Pupils push this hub on to a robot's drive shaft by hand and pull it off again, with no tool and under 30 N. The shaft's tip is the datum. The shaft is 5.4 mm round with flats 3.7 mm apart, and each flat has a cross groove of 1 mm radius, 0.15 deep, 6.3 mm back from the tip. The gear case's face is 9 mm back, with an 8 mm ring standing 0.6 mm proud and screw heads 2.4 mm proud farther out. A solid rubber tyre, 15 mm wide, is centred 3 mm beyond the tip. Its relaxed bore is 51.6 mm, with a 54.8 mm recess 1 mm deep at each edge and two opposite keyways, 3 mm wide, reaching 54.6 mm. The wheel carries 1.3 N and 0.08 N m, and must survive a 0.7 m drop. Yearly need: 4,000.

The shaft's grooves invite a snap fit. The boss is split by a 1.2 mm slit, 9 mm long, into two jaws, one on each flat. Each has a bead that drops 0.15 mm into its groove. The force is estimated at 22 N and must be tested. The 7.5 mm deep socket ends 1.5 mm short of the case, clear of its ring.

ABS is stiff enough for the rim and springy enough for the jaws. The 52.8 mm rim stretches the tyre by 2 %, and 54.8 mm flanges keep it from walking off. Two ribs, 3 mm wide and 0.9 high, drive it, so torque doesn't rely on friction.

A 2.1 mm coned web joins rim and boss. Eight 8.5 mm holes lighten it, with collars to restore their edges and eight ribs between them, 1.5 mm thick at the web. Two slides form the bed between the flanges. A sleeve round the boss draws back first, so that the jaws can spring off the core.

The part in build123d (millimetres):

```python
"""Wheel hub. z runs outward along the axle from the inner flange's face, so the shaft's tip is at z = 4.5; WHEEL_X and CASE_X count from the robot's middle."""

from math import radians, tan
from build123d import *

SIDES = (-1, 1)  # the shaft's two flats
ON = (Align.CENTER, Align.CENTER, Align.MIN)
UNDER = (Align.CENTER, Align.CENTER, Align.MAX)
DRAFT = 0.6
SLOPE = tan(radians(DRAFT))
LEAD_IN = 0.3
WHEEL_X = 63.3
WHEEL_W = 15
FLANGE_R, FLANGE_T, RIM_R, RIM_WALL = 27.4, 1.2, 26.4, 1.9
WEB_T, WEB_LOW, WEB_HIGH, WEB_BLEND = 2.1, 10.2, 13.8, 3
WEB_FACE = [(7, WEB_HIGH), (10, 12.4), (20.8, 11.8), (23.2, WEB_LOW)]  # radius and height: a raised centre, a flat cone and a trough inside the rim
HUB_HOLES, HUB_HOLE_D, HUB_HOLE_R, HUB_COLLAR_WALL, HUB_COLLAR_Z = 8, 8.5, 16, 1.3, 7.2
HUB_RIB_T, HUB_RIB_Z = 1.6, 6.2
HUB_BOSS_D, HUB_BOSS_OUT, HUB_CORE_D, HUB_DIMPLE_D = 8.4, 3, 3.2, 4.5
HUB_TIGHT, HUB_MOUTH_L = 0.01, 4.5  # the socket fits beyond its drafted mouth
HUB_SLIT_W, HUB_SLIT_L = 1.2, 9  # parts the boss into two jaws, one on each flat; the wheel goes on and off with about 22 N
TYRE_KEY_W, TYRE_KEY_H = 3, 0.9  # two ribs across the rim's bed drive the tyre
CASE_X = 40
CASE_T = 18.8
SHAFT_D = 5.4
SHAFT_FLATS = 3.7
SHAFT_OUT = 9
DETENT_BACK, DETENT_R, DETENT_H, DETENT_W = 6.3, 1, 0.15, 2  # a bead at the tip of each jaw drops into a groove across the shaft's flat


def two_flats(diameter, across):
    """A round with two flats square to y: the section of the drive shaft."""
    with BuildSketch(mode=Mode.PRIVATE) as section:
        Circle(diameter / 2)
        Rectangle(diameter + 1, across, mode=Mode.INTERSECT)
    return section.sketch


def detents(shaft_tip):
    return [Location((0, side * (SHAFT_FLATS / 2 - DETENT_H + DETENT_R), shaft_tip - DETENT_BACK), (0, 90, 0)) for side in SIDES]


def under_web(drop):
    """Half section of all that lies under the web's outer face, lowered by drop."""
    rim, bottom = RIM_R - RIM_WALL / 2, -HUB_BOSS_OUT - 1
    with BuildSketch(mode=Mode.PRIVATE) as section:
        Polygon((0, bottom), (rim, bottom), *[(r, z - drop) for r, z in [(rim, WEB_LOW), *reversed(WEB_FACE), (0, WEB_HIGH)]], align=None)
        fillet(section.vertices().filter_by_position(Axis.X, 1, rim - 1), WEB_BLEND)
    return section.sketch


face, inside, back = under_web(0), under_web(WEB_T / 2), under_web(WEB_T)
socket, mouth = [two_flats(SHAFT_D - less, SHAFT_FLATS - less) for less in (HUB_TIGHT, HUB_TIGHT - 2 * HUB_MOUTH_L * SLOPE)]
bore, lean, middle = RIM_R - RIM_WALL, WHEEL_W / 2 * tan(radians(2 * DRAFT)), WEB_LOW - WEB_T / 2
socket_floor = CASE_X + CASE_T + SHAFT_OUT - WHEEL_X
with BuildPart() as hub:
    with Locations((0, 0, HUB_COLLAR_Z)):  # collars, ribs and boss stand behind the web
        with PolarLocations(HUB_HOLE_R, HUB_HOLES):
            Cone(HUB_HOLE_D / 2 + HUB_COLLAR_WALL, HUB_HOLE_D / 2 + HUB_COLLAR_WALL + 10 * SLOPE, 10, align=ON)
    with BuildSketch(Plane.XY.offset(WHEEL_W)):
        with PolarLocations(RIM_R / 2, HUB_HOLES, 180 / HUB_HOLES):
            Rectangle(RIM_R - 2, HUB_RIB_T)
    extrude(amount=HUB_RIB_Z - WHEEL_W, taper=DRAFT)
    with Locations((0, 0, -HUB_BOSS_OUT)):
        Cone(HUB_BOSS_D / 2, HUB_BOSS_D / 2 + 20 * SLOPE, 20, align=ON)
    revolve(Plane.XZ * inside, Axis.Z, mode=Mode.INTERSECT)
    with BuildSketch(Plane.XZ):  # the web, and the rim with its two flanges
        add(face)
        add(back, mode=Mode.SUBTRACT)
        Polygon((bore + lean, 0), (FLANGE_R, 0), (FLANGE_R, FLANGE_T - 0.2), (RIM_R, FLANGE_T), (RIM_R, WHEEL_W - FLANGE_T), (FLANGE_R, WHEEL_W - FLANGE_T + 0.2),
                (FLANGE_R, WHEEL_W), (bore + lean, WHEEL_W), (bore, middle), align=None)
    revolve(axis=Axis.Z)
    with Locations((0, 0, WHEEL_W / 2)):
        with PolarLocations(RIM_R, 2):
            Box(2 * TYRE_KEY_H, TYRE_KEY_W, WHEEL_W - FLANGE_T)
    with Locations((0, 0, HUB_COLLAR_Z)):
        with PolarLocations(HUB_HOLE_R, HUB_HOLES):
            Cone(HUB_HOLE_D / 2, HUB_HOLE_D / 2 + 10 * SLOPE, 10, align=ON, mode=Mode.SUBTRACT)
    for section, taper in ((socket, 0), (mouth, DRAFT)):  # TT gearmotor shaft, 5.4 with 3.7 flats
        extrude(Plane.XY.offset(-HUB_BOSS_OUT) * section, amount=socket_floor + HUB_BOSS_OUT, taper=taper, mode=Mode.SUBTRACT)
    chamfer(hub.faces().sort_by(Axis.Z)[0].inner_wires()[0].edges(), LEAD_IN)
    with Locations(*detents(socket_floor)):
        Cylinder(DETENT_R, DETENT_W)
    with Locations((0, 0, socket_floor)):
        Cone(HUB_CORE_D / 2, HUB_CORE_D / 2 - 0.1, WEB_HIGH - WEB_T - socket_floor, align=ON, mode=Mode.SUBTRACT)
    with BuildSketch(Plane.YZ.shift_origin((0, 0, -HUB_BOSS_OUT))) as slit:
        Trapezoid(HUB_SLIT_W, HUB_SLIT_L, 90 - DRAFT, align=(Align.CENTER, Align.MIN))
        fillet(slit.vertices().group_by(Axis.Y)[-1], HUB_SLIT_W / 3)
    extrude(amount=HUB_BOSS_D, both=True, mode=Mode.SUBTRACT)
    with Locations((0, 0, WEB_HIGH)):
        Cone(HUB_DIMPLE_D / 2 - 0.4, HUB_DIMPLE_D / 2, 0.4, align=UNDER, mode=Mode.SUBTRACT)

result = hub.part
```
